Part sensors and a 3D camera hang below the side tubes of a robot gripper, each on a short upright post. A split clamp with a 32 mm bore grips the post over 28 mm above and below the side tube's axis, while the clamp's lugs reach 43 mm below it. The devices have M14 x 1.5 studs, 12 mm long; the largest is 56 x 130 mm across and weighs 1.3 kg, and must clear the lugs. A plug with the same thread, 10 mm long, closes the top. Make 250 a year.

The camera is wide enough to reach under the clamp's lugs, so the post must carry it lower than 43 mm. It ends 45 mm below the tube's axis, which leaves 2 mm. At the top it stands 12 mm out of the clamp, so the height can still be trimmed a little. That makes 85 mm in all.

Thick aluminium tube of 32 mm outside and 12 mm inside fits the clamp as bought. Its bore is just under the core of an M14 x 1.5 thread, so both ends need only opening to 12.5 mm before they are tapped. The threads are 16 mm deep and take the 12 mm stud with room to spare.

The load is slight: at 3 g, 38 N acting about 92 mm below the clamp bends the 32 mm section by less than 2 MPa. Sawing and tapping finish it.

The model, in CadQuery:

```python
"""Sensor stem. Its top is at z = 0, 40 mm above the side tube's axis, and it runs down toward -z."""

import cadquery as cq

FINE = 1.5  # pitch of the M14 threads in both ends

STEM_D = 32
STEM_BORE = 12
STEMS = {"Cup stem": 450, "Short cup stem": 315, "Sensor stem": 85, "Long sensor stem": 135, "Approach stem": 170}  # lengths of all posts of this section; this one is the sensor stem


def tapped(body, face, d, depth, pitch):
    """A threaded hole in an end face, with its core drilled two pitches deeper."""
    return (
        body.faces(face).workplane(origin=(0, 0, 0)).hole(d, depth)
        .faces(face).workplane(origin=(0, 0, 0)).hole(d - pitch, depth + 2 * pitch)
    )


def make_stem(length):
    stem = cq.Workplane("XY").circle(STEM_D / 2).circle(STEM_BORE / 2).extrude(-length)
    stem = tapped(stem, ">Z", 14, 16, FINE)
    return tapped(stem, "<Z", 14, 16, FINE)


result = make_stem(STEMS["Sensor stem"])
```
